Inside a welded sheet-steel pod on a robot's mast, a 40 g depth camera looks down at 45 degrees through a window. It needs a support between the pod's two side plates, which are 1.5 mm thick with inner faces 147 mm apart. The camera's body is 80 × 20 mm; its flat back carries two ears, 10 mm high, with 3.4 mm holes 90 mm apart. Screws can be driven only from the window side, and nobody can reach behind the support once the pod is closed. Each year takes 300.

A strip welded between the side plates holds so light a camera easily, so what matters is the fastening. With no hand behind it, the strip must bring its own threads. I laser-cut it from DC01 steel, which welds to the pod and takes self-clinching nuts.

It is 147 mm long, to fit between the plates, and 2 mm thick, so an M3 clinch nut has enough metal to grip. Two 4.2 mm holes for these nuts lie 90 mm apart on the centre line.

The strip is 14 mm wide. That covers the 10 mm ears and leaves almost 5 mm of metal beside each hole, so pressing in the nut doesn't bulge the edge. It is narrower than the camera and needs no bends; the nuts go in before welding.

The part in FreeCAD (millimetres):

```python
"""Camera bar."""

import FreeCAD as App
import Part
from FreeCAD import Vector

SHEET = 1.5
BRACKET = 2
CLINCH_HOLE = {3: 4.2, 4: 5.4, 5: 6.4, 6: 8.7}


def both(*places):
    """Each place on the right, and its mirror image on the left."""
    return [(side * x, *rest) for x, *rest in places for side in (-1, 1)]


CAMERA_SCREW_X = 45
MAST_W = 150
POD_INSIDE = MAST_W - 2 * SHEET


def holes(shape, places, d, reach=8):
    """Through holes along Z."""
    return shape.cut([Part.makeCylinder(d / 2, 2 * reach, Vector(x, y, -reach)) for x, y in places])


def block(size, at=(0, 0, 0)):
    """A box that stands on the given point."""
    length, width, height = size
    return Part.makeBox(length, width, height, Vector(*at) - Vector(length / 2, width / 2, 0))


part = block((POD_INSIDE, 14, BRACKET))
part = holes(part, both((CAMERA_SCREW_X, 0)), CLINCH_HOLE[3])

result = part
Part.show(result)
```
